A drone's top hatch is a thin plastic shell, 260 mm wide, that crews lift off to change batteries. Between its rear edge and a former 564 mm ahead it has nothing to keep its curve. Provide a stiffener about midway.

Requirements, measured from the hatch's rim plane and the aircraft's middle:
- The shell's inside at that station is 128.7 mm to each side at the rim and 124.7 mm high, a little fuller than an ellipse. The stiffener is bonded to it.
- A sealing lip on the fuselage rises 6 mm above the rim plane just inside the shell, and must stay free when the hatch is lowered.
- Air suction at 30 m/s: 550 Pa over half that length, about 40 N upward. Hands press and squeeze it too.
- It stays dry, at −10 to +40 °C.
- 100 a year.

Forty newtons spread round a curve ask for little strength; what matters is holding the shape for few grams. A flat arch does it, standing on edge against the shell. I cut it by laser from 4 mm plywood. A printed rib would cost more, and a formed bead in the shell would disturb the air outside.

Its outer edge follows the shell's inside with a 0.08 mm bond line. The inner edge lies 13 mm under the hatch's outside, so the arch is about 11.6 mm deep. Bending stiffness comes from that depth, and the middle stays open.

Both feet end 6.5 mm above the rim plane, half a millimetre clear of the sealing lip. The hatch can therefore come down and slide back without the arch touching the fuselage. No paint is needed in the dry bay.

The model, in FreeCAD:

```python
"""Hatch arch."""

import math
import FreeCAD as App
import Part
from FreeCAD import Vector

SEAM = 0.075  # half the bond line between two half shells
BOND = 0.08  # bond line round ribs, frames and blocks
DRAFT_ANGLE = 3
DRAFT = math.tan(math.radians(DRAFT_ANGLE))
POD_WALL = 1.3
NOSE_Y, FIREWALL_Y = 892, -422
NOSE_PLAN, NOSE_SIDE = 330, 400
POD_PLAN = [(FIREWALL_Y, 119), (-200, 126), (0, 126), (200, 130), (NOSE_Y, 130)]  # y, half width
TOP_ROWS = [(-70, 125, 14, 10), (-25, 125, 14, 10), (30, 125, 5, 6), (90, 126, 3, 2), (170, 126, 2.4, 0), (NOSE_Y, 126, 2.1, 0)]  # y, height, fullness, tuck
TUCK_H = 70
FRAME = 4
HATCH_ARCH_Y = 430
COAMING = (5, 12)
COAMING_LOW = 6
POINTS = 24


def blend(rows, x):
    """The row at x, on smooth curves through the given rows that never overshoot them."""
    x = min(max(x, rows[0][0]), rows[-1][0])
    k = min(sum(r[0] <= x for r in rows), len(rows) - 1) - 1
    step = rows[k + 1][0] - rows[k][0]
    t = (x - rows[k][0]) / step

    def slope(j, i):
        near = [(rows[m + 1][i] - rows[m][i]) / (rows[m + 1][0] - rows[m][0]) for m in (max(j - 1, 0), min(j, len(rows) - 2))]
        return 2 * near[0] * near[1] / sum(near) if near[0] * near[1] > 0 else 0

    return [(1 + 2 * t) * (1 - t) ** 2 * rows[k][i] + t * (1 - t) ** 2 * step * slope(k, i) + t * t * (3 - 2 * t) * rows[k + 1][i] + t * t * (t - 1) * step * slope(k + 1, i)
            for i in range(1, len(rows[0]))]


def curve(points):
    spline = Part.BSplineCurve()
    spline.interpolate(Points=points, Parameters=[float(k) for k in range(len(points))])
    return spline.toShape()


def oval(t, power=2.0):
    return (1 - (1 - min(max(t, 0), 1)) ** power) ** (1 / power)


def pod_half(y):
    return blend(POD_PLAN, y)[0] * oval((NOSE_Y - y) / NOSE_PLAN)


def top_sizes(y):
    high, full, tuck = blend(TOP_ROWS, y)
    return pod_half(y), high * oval((NOSE_Y - y) / NOSE_SIDE), full, tuck


def inside(y, inset):
    """The sizes of the section that lies inset under the outside, in the corners too."""
    half, high, full, tuck = top_sizes(y)
    near = [(top_sizes(y + inset * math.sin(a)), inset * math.cos(a)) for a in (math.pi * k / 24 for k in range(-12, 13))]
    w, h = (min(s[i] - r for s, r in near) for i in (0, 1))
    span = lambda a, b: 2 / math.hypot(1 / (a - tuck), 1 / b)
    corner = (2 ** (-1 / full) * span(half, high) - min(half - w, high - h)) / span(w, h)
    fuller = min(max(-1 / math.log2(min(max(corner, 0.5), 0.99)), 2), 1.3 * full) - full
    return w, h, full + fuller * min((NOSE_Y - y) / 20, 1) ** 2, tuck


def arch(y, inset, length=0.0):
    """Points of the half section at y, laid flat, from the right rim over to the left; with a length, the section that fits all the way along it."""
    half, high, full, tuck = (pick(pair) for pick, pair in zip((min, min, min, max), zip(*(inside(v, inset) for v in (y, y + length)))))
    points = []
    for a in (math.pi * k / POINTS for k in range(POINTS + 1)):
        r = (abs(math.cos(a)) ** full + abs(math.sin(a)) ** full) ** (-1 / full)
        z = high * r * math.sin(a)
        t = min(z / TUCK_H, 1)
        points.append(Vector((half - tuck * t * t * (3 - 2 * t) - DRAFT * z) * r * math.cos(a), z + SEAM, 0))
    return points


def ring(y, inset, length=0.0):
    """The section of the half shell at y, laid flat. It ends at the parting."""
    points = arch(y, inset, length)
    return Part.Face(Part.Wire([curve(points), Part.makeLine(points[-1], points[0])]))


def lining(y0, y1):
    """The largest flat outline that fits inside the shell from y0 to y1."""
    return ring(y0, POD_WALL + BOND, y1 - y0)


def plate(face, thickness):
    return face.extrude(Vector(0, 0, thickness))


COAMING_HIGH = COAMING[1] - COAMING_LOW
y = HATCH_ARCH_Y

frame = plate(lining(y, y + FRAME), FRAME)
frame = frame.cut(plate(ring(y + FRAME, 13), FRAME))
width, height = 3 * pod_half(y), 2 * COAMING_HIGH + 1
frame = frame.cut(Part.makeBox(width, height, FRAME, Vector(-width / 2, -height / 2, 0)))  # clears the coaming

result = frame
Part.show(result)
```
